- Carries one motor of a small racing quadcopter out from the body. One shape must serve all four corners; 12,000 a year.
- Datum: motor axis, x outward.
- Motor: 28 mm across, on M3 16 x 19 or M2 12 x 16 holes, on diagonals at 45° to x. A 5.5 mm shaft clip turns at the centre.
- Body: M3 screws at x -75, y ±8.75, with a flat board below and 4.8 mm round standoffs above. The board runs inboard from x -70; solder pads start at x -94, and beside the rear right arm a battery pad has its nearest corner at x -86, y -11.
- Foot: M3 screw at x -35, y 0.
- Guard: 2.5 mm holes at radius 17.5, at 0° and ±67°.
- Wires are tied along the top.
- Loads: 6 N up at the motor, or 30 N up in a landing, at the foot or, if tilted, at the arm's outer tip.
- Live copper lies nearby. The shop routes sheet and stocks no carbon.

A landing on the tip governs: 30 N x 96 mm = 2,880 N mm at the root bolts. I drill and rout 3 mm FR4 glass-epoxy, which insulates. With 17.2 mm of width left between and beside the holes, the stress is 2,880/25.8 = 112 MPa. FR4 bears about 340 MPa, three times the stress; phenolic laminate bears roughly 100 MPa, so it could break. FR4 is heavier: an arm weighs 12 g against 9 g in phenolic, so the frame's weight must allow about 12 g more for the four. Its glass also calls for carbide cutters and dust extraction. In phenolic the tip would rise nearly 3 mm at full thrust; FR4 is over twice as stiff, which keeps the rise under 1.5 mm, but vibration still needs a test.

The arm widens from 17 mm at the neck to 24 mm at the root. A heel reaches x -85 and bears on the board 10 mm behind the bolts, which holds each bolt's pull to 159 N and stays 9 mm off the pads behind it. The slanted edge beside the heel passes 5 mm from the battery pad.

Stepped diagonal slots take both motor patterns; M2 screws at the 16 mm spacing need washers. Three rounded points reach almost 7 mm past the motor and meet an obstacle before its case does. The outline is symmetrical about x, so any arm fits any corner.

CAD program (CadQuery, mm):

```python
"""Arm."""

import math
import cadquery as cq

ARM_T = 3  # FR4 glass-epoxy; phenolic could break at the root bolts in a landing on the tip
M3_CLEAR = 3.2
ARM_END, ARM_ROOT_W, ARM_ROOT_R = -79, 24, 3
ARM_HEEL = (-85, 4, 3)  # bears on the board behind the bolts, and leaves two diameters of laminate behind each
ARM_NECK, ARM_NECK_W, ARM_NECK_R = -14, 16.8, 8
ROOT_BOLT, ROOT_BOLT_PITCH = -75, 17.5
STAR_PITCH = 67
STAR_POINT, STAR_POINT_R = 24, 3.3
STAR_VALLEY, STAR_VALLEY_R = 13.6, 4
STAR_SPUR = (-5.6, 15, 0.5)
GUARD_CIRCLE_R = 17.5
SMALL_HOLE_D = 2.5
TIE_HOLES = [(-19, 4.5), (-19, -4.5), (-48.5, 0), (-62, 0)]
SHAFT_HOLE_D = 6.5
M3_MOTOR_SPAN = (16, 19)  # the standard 16 x 19 M3 motor pattern, either way round
M2_MOTOR_SPAN, M2_CLEAR = (12, 16), 2.2  # the standard 12 x 16 M2 motor pattern
FOOT_AT = -35


def polar(radius, angle):
    return radius * math.cos(math.radians(angle)), radius * math.sin(math.radians(angle))


def plate(corners, thickness):
    """A plate through corners (x, y, radius), anticlockwise."""
    body = cq.Workplane("XY").polyline([corner[:2] for corner in corners]).close().extrude(thickness)
    for x, y, radius in corners:
        body = body.edges(cq.selectors.NearestToPointSelector((x, y, thickness / 2))).fillet(radius)
    return body


half = [(STAR_POINT, 0, STAR_POINT_R), (*polar(STAR_VALLEY, STAR_PITCH / 2), STAR_VALLEY_R),
        (*polar(STAR_POINT, STAR_PITCH), STAR_POINT_R), (*polar(STAR_VALLEY, 1.5 * STAR_PITCH), STAR_VALLEY_R),
        STAR_SPUR, (ARM_NECK, ARM_NECK_W / 2, ARM_NECK_R), (ARM_END, ARM_ROOT_W / 2, ARM_ROOT_R), ARM_HEEL]
arm = plate(half + [(x, -y, radius) for x, y, radius in reversed(half) if y], ARM_T)
arm = arm.faces(">Z").workplane(origin=(0, 0, ARM_T))
for (near, far), width in ((M3_MOTOR_SPAN, M3_CLEAR), (M2_MOTOR_SPAN, M2_CLEAR)):
    arm = (
        arm.polarArray((near + far) / 4, 45, 360, 4)
        .slot2D((far - near) / 2 + width, width)
        .cutBlind(-ARM_T)
    )

result = (
    arm.pushPoints([(0, 0)])
    .hole(SHAFT_HOLE_D)
    .pushPoints([polar(GUARD_CIRCLE_R, k * STAR_PITCH) for k in (-1, 0, 1)] + TIE_HOLES)
    .hole(SMALL_HOLE_D)
    .pushPoints([(FOOT_AT, 0), (ROOT_BOLT, ROOT_BOLT_PITCH / 2), (ROOT_BOLT, -ROOT_BOLT_PITCH / 2)])
    .hole(M3_CLEAR)
)
```
